Inside a rope cutter's return unit, this sleeve slides in a larger one and keeps a long, thin spring straight. Work from its seat centre, z towards the other handle.

It rocks by up to 13.5° on the edge of a 3.6 mm hole in a 2 mm sheet, inner face at z = −1.4, in a channel 11 mm wide. It must stay in place when pushed sideways.

The mating sleeve is acetal. Its bore is 8.45 mm at the floor, 3.1 mm from its own seat centre, and 9.1 mm at the mouth, 40 mm from it. The seats are 43.7 mm apart at the closing stop and 69.1 mm fully open. The sleeves must neither bottom nor part.

The spring is 6.1 mm outside with 0.85 mm wire, 34 mm long when solid, and presses with 16 to 40 N. Its far end sits 1.7 mm from the other seat centre. Yearly need: 100,000.

Length comes first. At 39 mm from the seat centre, the sleeve stops 1.6 mm short of the other one's floor when the tool is squeezed shut, and still overlaps it by 9.9 mm when open.

It is moulded in PA6, which runs well against acetal. The outside tapers from 8.9 mm near the nose to 8.2 mm at the mouth, matching the other bore's taper. That gives draft and leaves at least 0.14 mm a side. The bore starts at 6.25 mm, close enough to hold the 6.1 mm coil straight, and opens towards the mouth.

The spring sits 1.7 mm from the seat centre, so it is 40.3 mm long at the closing stop, clear of its 34 mm solid length. A 6.02 mm pocket grips its last coil.

A ball nose of 2.3 mm radius rocks on the hole's edge, and a 2.2 mm peg holds it there. The 9.4 mm collar beside it gives the mould its parting edge.

CAD program (CadQuery, mm):

```python
"""Inner sleeve."""

import math
import cadquery as cq

BALL_R, PEG_D, PEG_L, TAPER, SLEEVE_EDGE = 2.3, 2.2, 3.5, 0.009, 0.3
SPRING_FLOOR = 1.7
POCKET_TOP = 3.1
POCKET_GRIP = 0.08
INNER_L, INNER_D, INNER_BORE, COLLAR_D, COLLAR_L = 39, 8.2, 6.25, 9.4, 2.1  # the sleeves overlap when open, and stay off each other's floors at the closing stop
SPRING_D = 6.1


def make_sleeve(*wall, rounded=()):
    """A cup along z on a cored ball nose with a peg. Its wall runs from the nose to the mouth and back inside."""
    peg, pocket = PEG_D / 2, (SPRING_D - POCKET_GRIP) / 2
    ball_start, ball_end = (peg, -math.sqrt(BALL_R**2 - peg**2)), (BALL_R, 0)
    half = math.acos(peg / BALL_R) / 2
    sleeve = (
        cq.Workplane("XZ")
        .moveTo(*ball_start)
        .threePointArc((BALL_R * math.cos(half), -BALL_R * math.sin(half)), ball_end)
        .polyline([*wall, (pocket, POCKET_TOP - 0.2), (pocket, SPRING_FLOOR), (1.6, SPRING_FLOOR), (0.7, -0.6), (0, -0.6),
                   (0, -PEG_L), (peg - 0.4, -PEG_L), (peg - 0.02, 0.4 - PEG_L)], includeCurrent=True)
        .close()
        .revolve(360, (0, 0, 0), (0, 1, 0))
    )
    heights = [z for _, z in (ball_start, ball_end, *rounded)]
    return (
        sleeve.edges("%CIRCLE")
        .filter(lambda e: any(abs(e.Center().z - z) < 0.01 for z in heights))
        .fillet(SLEEVE_EDGE)
    )


collar = [(COLLAR_D / 2 - 0.02, COLLAR_L - 0.7), (COLLAR_D / 2, COLLAR_L), (INNER_D / 2 + TAPER * (INNER_L - COLLAR_L), COLLAR_L)]
lip = [(INNER_D / 2, INNER_L), (INNER_BORE / 2 + TAPER * (INNER_L - POCKET_TOP), INNER_L)]

result = make_sleeve(*collar, *lip, (INNER_BORE / 2, POCKET_TOP), rounded=lip)
```
